Hand-set slides need a block at each end to hold two guide rods and to stop the carriage. The datum is the axis of the M4 lead screw, which turns freely through the block. The rods are 4.98 mm in diameter, lie 8 mm either side of it at the same height, and must be held without play. The slide's bed has its floor 16 mm below the axis and an upright end wall, through which two M3 screws enter at 8 mm either side and 10 mm below, reaching 6 mm in. The carriage must stop 6 mm from that wall. Nothing may stand more than 10 mm above the axis. The slide carries up to 3 N. Thirty a year are needed.

Rod spacing decides how freely the slide runs, so both rod seats and the screw's hole are machined together. The block is milled from 6061 aluminium, 26 x 23 x 6 mm, and anodised black.

It stands on the bed's floor and fills the 6 mm up to the carriage's stop. The M3 threads run right through, which uses the full 6 mm of screw.

The rod seats are reamed to 5 mm. That leaves 0.02 mm of play, so an M3 set screw from above presses on each rod. The top lies 7 mm over the axis, which gives 4.5 mm of thread above the rod: a 4 mm set screw sits just below the surface. These threads are cut before reaming, so that no burr stays in the seats.

The middle hole is 4.1 mm, free for the M4 screw. Countersinks on both faces guide rods and screw in.

The model, in CadQuery:

```python
"""End block, drawn lying flat: the lead screw's axis is the z axis, and y is up in the slide."""

import cadquery as cq

LEAD_IN = 0.3
LEG = 25
SECTION_T = 2
SLIDE_W = 26
BLOCK_T = 6
SLIDE_AXIS, ROD_PITCH, BLOCK_SCREW_Z = 18, 16, 8
ROD_BORE = 5
BLOCK_TOP = LEG - SLIDE_AXIS
LEAD_JOURNAL = 4.1
SIDES = (-1, 1)
ROD_HOLES = [(s * ROD_PITCH / 2, 0) for s in SIDES]
BLOCK_TAPS = [(x, BLOCK_SCREW_Z - SLIDE_AXIS) for x, _ in ROD_HOLES]

block = (
    cq.Workplane("XY", origin=(0, SECTION_T - SLIDE_AXIS, 0))
    .box(SLIDE_W, LEG - SECTION_T, BLOCK_T, centered=(True, False, False))
    .faces(">Z").workplane(origin=(0, 0, 0))
    .pushPoints([(0, 0)]).hole(LEAD_JOURNAL)
    .pushPoints(ROD_HOLES).hole(ROD_BORE)
    .edges("%CIRCLE").chamfer(LEAD_IN)
    .faces(">Z").workplane(origin=(0, 0, 0))
    .pushPoints(BLOCK_TAPS).hole(3)
)

# tapped M3 for the rods' set screws
set_screws = (
    cq.Workplane("XZ", origin=(0, BLOCK_TOP, 0))
    .pushPoints([(x, BLOCK_T / 2) for x, _ in ROD_HOLES])
    .circle(3 / 2)
    .extrude(BLOCK_TOP)
)

result = block.cut(set_screws)
```
